- Keeps a robot vacuum's battery pack from rattling under its hold-down strap.
- Pack: 92 g, in a soft sleeve, 38 wide and 19 high with fully rounded sides, so its flat top is 19 mm wide.
- Strap: crosses the pack. Its underside is 14.8 mm wide, flat for about 26 mm over the pack's middle and lies 2 mm above the pack.
- The pack rests in rigid saddles. The part must keep pressing it down when the robot is carried on its side or upside down, a load of 0.9 N.
- It stays on the strap when the pack is changed.
- Pack heights vary by a few tenths of a millimetre.
- 50,000 a year.

A hard strap cannot follow a sleeved pack whose height varies, so the gap gets something springy. I use self-adhesive microcellular polyurethane foam, 3 mm thick, pressed to 2 mm. It keeps its spring under lasting pressure, where EVA foam would slowly take a set against the warm pack and let it rattle. The 1 mm of squeeze is several times the pack's variation, so even a low pack stays held. The grade must resist with at least 20 kPa when squeezed by a quarter: over the 14 x 19 mm that touch the pack's flat, that is about 5 N, against the load of 0.9 N.

The piece is 14 mm along the pack, which leaves 0.4 mm to each edge of the strap, so it does not overhang. Across the pack it is 22 mm. That covers the whole 19 mm flat and still lies on the flat part of the strap, clear of its curved shoulders.

It is die-cut from sheet with 1 mm corners, which are less likely to peel than sharp ones. The adhesive faces the strap, so the pack lifts out clean.

CAD program (CadQuery, mm):

```python
"""Cell cushion."""

import cadquery as cq

STRAP_W = 16
CUSHION_W = 22
CUSHION_T = 3

result = (
    cq.Workplane("XY")
    .rect(STRAP_W - 2, CUSHION_W)
    .extrude(CUSHION_T)
    .edges("|Z")
    .fillet(1)
)
```
